This bracket hangs a 100 kg AC spindle motor on a machining centre's head and holds the shaft's fixed bearing. Distances in mm run rearward from the mounting face.

- Head: pilot 230 h7, 5 high; four 15 mm holes at 45° on a 265 circle; 250 square face. M12 bolts are tightened from behind.
- Bearing: 100 outside, from 26 to 47, loaded with 2,730 N. A cap behind it is held by four M6 screws on a 118 circle, put in from the front.
- A pulley may seat at 0, over the screw heads.
- Stator: end face at 68, with a 228 H6 socket and M8 threads at (-62, 115), repeated every 90°. Air gap 0.45; torque 95 N m.
- Coil ends: 204 across outside and 150 inside, starting at 36.
- Slinger on the shaft: steps of 88, 76 and 64 diameter, each 4 long, from 0.
- Air must reach the stator's four corners.
- Coolant mist, 40 °C.
- 3,000 a year.

Flange, barrel, bearing hub and ribs belong in one piece, and 3,000 a year repays a pattern, so I sand cast it in iron and machine the fits. Bearing seat and stator spigot are turned in one chucking, because any offset between them comes out of the 0.45 mm air gap.

Four ribs, 26 to 30 mm wide, stand only where the M8 screws run. That leaves the corners open for air and for a spanner on the M12 bolts. At about 15 kN each, the screws hold 60,000 x 0.12 x 0.118 = 850 N m by friction. Their heads and washers, 9.6 mm high, sit in pockets 13.5 mm deep, clear of the machine's face.

The bore follows the slinger's two smaller steps with 0.5 mm radial gaps, a seal that doesn't rub at speed. A groove 8 mm behind the mounting face sinks the cap screws' 6 mm heads to 2 mm below a pulley. It also lets a puller's claws in behind the slinger. Two M8 holes jack the pilot out of its seat.

CAD program (FreeCAD, mm):

```python
"""Front bracket."""

import FreeCAD as App
import Part
from FreeCAD import Vector
from math import cos, hypot, radians, sin, tan

STATOR_AT = 68
LUG, BOLT_R = 62, 115  # the M8 screws and their ribs: off the centre plane, and out from the axis
REGISTER_D, REGISTER_L = 228, 5  # a transition fit, H6 on js6, centres the rotor
STOCK = 3  # on the machined faces of the iron castings
EDGE_BREAK = 0.4  # on machined edges that a hand meets
FLANGE, FLANGE_D, FLANGE_T, FLANGE_DRAFT = 250, 298, 20, 2
PILOT_D, PILOT_H, MOUNT_PCD, MOUNT_HOLE = 230, 5, 265, 15
SPOT_D, SPOT_AT, TROUGH_R, SCALLOP_D, SCALLOP_AT = 28, 18.5, 14.5, 34, (20.5, 55)
BARREL_R, ROOM_R, RIB_W = 120, 109, 31
NOTCH_W, NOTCH_L, NOTCH_BREAK, BOLT_HOLE = 19, 13.5, 1, 9
JACK_HOLES = [(79, 113), (-79, -113)]  # M8, to push the pilot out of its seat
RECESS_R, RECESS_AT, WALL_AT = 105, 5, 16
HUB_R, HUB_AT, CAP_PCD = 68, 48.5, 118
GROOVE_R, GROOVE_AT = (41, 66), 8  # sinks the cap screws' heads behind the shaft's shoulder, and lets a puller behind the slinger
SEAL_SEAT_D, SEAL_RING = 11, (6.2, 10, 1)  # copper rings seal the cap screws' holes
FRONT_BEARING, FRONT_BEARING_AT = (55, 100, 21), 26
RACE_D = 90
SLINGER_D, SLINGER_STEP, SEAL_GAP = (88, 76, 64), 4, 0.5  # a stepped labyrinth
CLEAR = {3: 3.4, 4: 4.5, 5: 5.5, 6: 6.6}
Z = Vector(0, 0, 1)


def circle_of(pcd, count=4, start=45):
    return [(pcd / 2 * cos(radians(a)), pcd / 2 * sin(radians(a))) for a in (start + i * 360 / count for i in range(count))]


BOLTS = [(-LUG, BOLT_R), (-BOLT_R, -LUG), (LUG, -BOLT_R), (BOLT_R, LUG)]  # set like a pinwheel


def turned(*profile):
    """A solid about Z from the corners (r, z) or (r, z, fillet) of its section."""
    points = [Vector(p[0], 0, p[1]) for p in profile]
    corners = []
    for i, p in enumerate(profile):
        at = points[i]
        if len(p) == 3:
            back = (points[i - 1] - at).normalize()
            ahead = (points[(i + 1) % len(points)] - at).normalize()
            half = back.getAngle(ahead) / 2
            inward = (back + ahead).normalize()
            reach = p[2] / tan(half)
            corners.append((at + back * reach, at + inward * (p[2] / sin(half) - p[2]), at + ahead * reach))
        else:
            corners.append((at, None, at))
    edges = []
    for i, (start, middle, end) in enumerate(corners):
        edges.append(Part.LineSegment(corners[i - 1][2], start).toShape())
        if middle is not None:
            edges.append(Part.Arc(start, middle, end).toShape())
    return Part.Face(Part.Wire(edges)).revolve(Vector(), Z, 360)


def lean(z):
    """How far a drafted wall has leaned in at the height z."""
    return z * tan(radians(FLANGE_DRAFT))


def drafted(width, depth, bottom, top):
    """A block about Z, of the given size at z = 0; its walls lean in by the draft."""
    x1, x2 = width / 2 - lean(bottom), width / 2 - lean(top)
    y1, y2 = depth / 2 - lean(bottom), depth / 2 - lean(top)
    block = Part.makeWedge(-x1, bottom, -y1, -y2, -x2, x1, top, y1, y2, x2)
    return block.rotated(Vector(), Vector(1, 0, 0), 90)


def cylinders(places, d, z=-12, length=92):
    """Upright cylinders at the places; by default they go through the whole part."""
    return [Part.makeCylinder(d / 2, length, Vector(x, y, z)) for x, y in places]


def middle_of(edge):
    return edge.valueAt((edge.FirstParameter + edge.LastParameter) / 2)


def at_barrel(x, y, z):
    """Whether a point lies where barrel, ribs and flange meet."""
    return FLANGE_T - 0.1 < z < STATOR_AT and 1 < abs(y) < BARREL_R + 2 and abs(x) < BARREL_R + 2 and hypot(x, y) < 140


def front_casting():
    top = STATOR_AT + REGISTER_L + STOCK
    flange = drafted(FLANGE, FLANGE, -STOCK, FLANGE_T).common(
        Part.makeCone(FLANGE_D / 2 - lean(-STOCK), FLANGE_D / 2 - lean(FLANGE_T), FLANGE_T + STOCK, Vector(0, 0, -STOCK)))
    rib = drafted(RIB_W, 50, 0, STATOR_AT + STOCK).translated(Vector(-LUG, FLANGE / 2 - 25, 0))
    ribs = [rib.rotated(Vector(), Z, a) for a in (0, 90, 180, 270)]
    barrel = turned((0, FLANGE_T), (BARREL_R, FLANGE_T), (BARREL_R - 1, top), (0, top))
    casting = flange.multiFuse(ribs + [barrel]).removeSplitter()
    casting = casting.makeFillet(3, [edge for edge in casting.Edges if at_barrel(*middle_of(edge))])
    casting = casting.cut([Part.makeCone(TROUGH_R, TROUGH_R + 1.5, top, Vector(x, y, FLANGE_T)) for x, y in circle_of(MOUNT_PCD)])
    casting = casting.fuse(turned((0, -PILOT_H - STOCK), (PILOT_D / 2 + STOCK, -PILOT_H - STOCK), (PILOT_D / 2 + STOCK + 0.5, 0), (0, 0)))
    casting = casting.removeSplitter()
    return casting.cut(turned(
        (0, -PILOT_H - STOCK), (RECESS_R - STOCK, -PILOT_H - STOCK), (RECESS_R - STOCK - 1, 0, 3), (28, 0), (29, 18), (41, 20, 3),
        (46, HUB_AT + STOCK), (HUB_R, HUB_AT + STOCK), (HUB_R + 1, WALL_AT, 5), (ROOM_R - 2, WALL_AT, 5), (ROOM_R, top), (0, top)))


def broken(r, z, side):
    """The chamfer from a face at z into the wall at r; the face lies outside (1) or inside (-1) of the wall."""
    return [(r + side * EDGE_BREAK, z), (r, z + EDGE_BREAK)]


SPIGOT_R = REGISTER_D / 2
FRONT_CUTS = {
    "flange face and pilot": [(0, -12), (155, -12), (155, 0), (PILOT_D / 2, 0), (PILOT_D / 2, 1 - PILOT_H), (PILOT_D / 2 - 1, -PILOT_H), (0, -PILOT_H)],
    "recess and labyrinth": [(0, -12), (RECESS_R + EDGE_BREAK, -12), *broken(RECESS_R, -PILOT_H, 1), (RECESS_R, RECESS_AT),
                             *broken(GROOVE_R[1], RECESS_AT, 1), (GROOVE_R[1], GROOVE_AT), (GROOVE_R[0], GROOVE_AT),
                             *broken(GROOVE_R[0], RECESS_AT, -1)[::-1], (SLINGER_D[1] / 2 + SEAL_GAP, RECESS_AT),
                             (SLINGER_D[1] / 2 + SEAL_GAP, RECESS_AT + SLINGER_STEP), (SLINGER_D[2] / 2 + SEAL_GAP, RECESS_AT + SLINGER_STEP),
                             (SLINGER_D[2] / 2 + SEAL_GAP, 14), (0, 14)],
    "register": [(ROOM_R - 2, 80), (ROOM_R - 2, STATOR_AT + REGISTER_L), (SPIGOT_R - 1, STATOR_AT + REGISTER_L), (SPIGOT_R, STATOR_AT + REGISTER_L - 1),
                 (SPIGOT_R, STATOR_AT), (155, STATOR_AT), (155, 80)],
    "bearing seat": [(0, 14), (RACE_D / 2, 14), (RACE_D / 2, FRONT_BEARING_AT), (FRONT_BEARING[1] / 2, FRONT_BEARING_AT), (FRONT_BEARING[1] / 2, HUB_AT - 0.5),
                     (FRONT_BEARING[1] / 2 + 0.5, HUB_AT), (HUB_R + 3, HUB_AT), (HUB_R + 3, 80), (0, 80)]}


def bolt_pocket():
    """The pocket of the first bolt, open to the flange's side."""
    r, side = NOTCH_W / 2, FLANGE / 2
    outline = Part.makePolygon([
        Vector(-LUG - r, BOLT_R, 0),
        Vector(-LUG - r, side - NOTCH_BREAK, 0),  # breaks the corners of the mouth
        Vector(-LUG - r - NOTCH_BREAK - 10, side + 10, 0),
        Vector(-LUG + r + NOTCH_BREAK + 10, side + 10, 0),
        Vector(-LUG + r, side - NOTCH_BREAK, 0),
        Vector(-LUG + r, BOLT_R, 0)])
    end = Part.Arc(Vector(-LUG + r, BOLT_R, 0), Vector(-LUG, BOLT_R - r, 0), Vector(-LUG - r, BOLT_R, 0)).toShape()
    return Part.Face(Part.Wire(outline.Edges + [end])).extrude(Vector(0, 0, NOTCH_L))


def is_handled(edge, x, y, z):
    """Whether a level edge rims the flange's face, a bolt pocket's sill or a mounting hole's spot face."""
    return (abs(z) < 0.01 and hypot(x, y) > PILOT_D / 2 + 1
            or abs(z - NOTCH_L) < 0.01 and isinstance(edge.Curve, (Part.Line, Part.LineSegment)) and edge.Length > NOTCH_W
            or abs(z - SPOT_AT) < 0.01 and isinstance(edge.Curve, Part.Circle) and edge.Curve.Radius < SPOT_D / 2 - 1)


part = front_casting()
for cut in FRONT_CUTS.values():
    part = part.cut(turned(*cut))
mounts = circle_of(MOUNT_PCD)
part = part.cut(cylinders(mounts, MOUNT_HOLE))
part = part.cut(cylinders(mounts, SPOT_D, SPOT_AT, 5))
part = part.cut(cylinders(mounts, SCALLOP_D, SCALLOP_AT[0], SCALLOP_AT[1] - SCALLOP_AT[0]))  # room for the mounting bolts' spanner
pocket = bolt_pocket()
part = part.cut([pocket.rotated(Vector(), Z, a) for a in (0, 90, 180, 270)])
part = part.cut(cylinders(circle_of(CAP_PCD), SEAL_SEAT_D, GROOVE_AT, SEAL_RING[2]))
for places, d in ((BOLTS, BOLT_HOLE), (JACK_HOLES, 8), (circle_of(CAP_PCD), CLEAR[6])):
    part = part.cut(cylinders(places, d))
part = part.removeSplitter()
part = part.makeChamfer(EDGE_BREAK, [edge for edge in part.Edges if is_handled(edge, *middle_of(edge))])

result = part
Part.show(result)
```
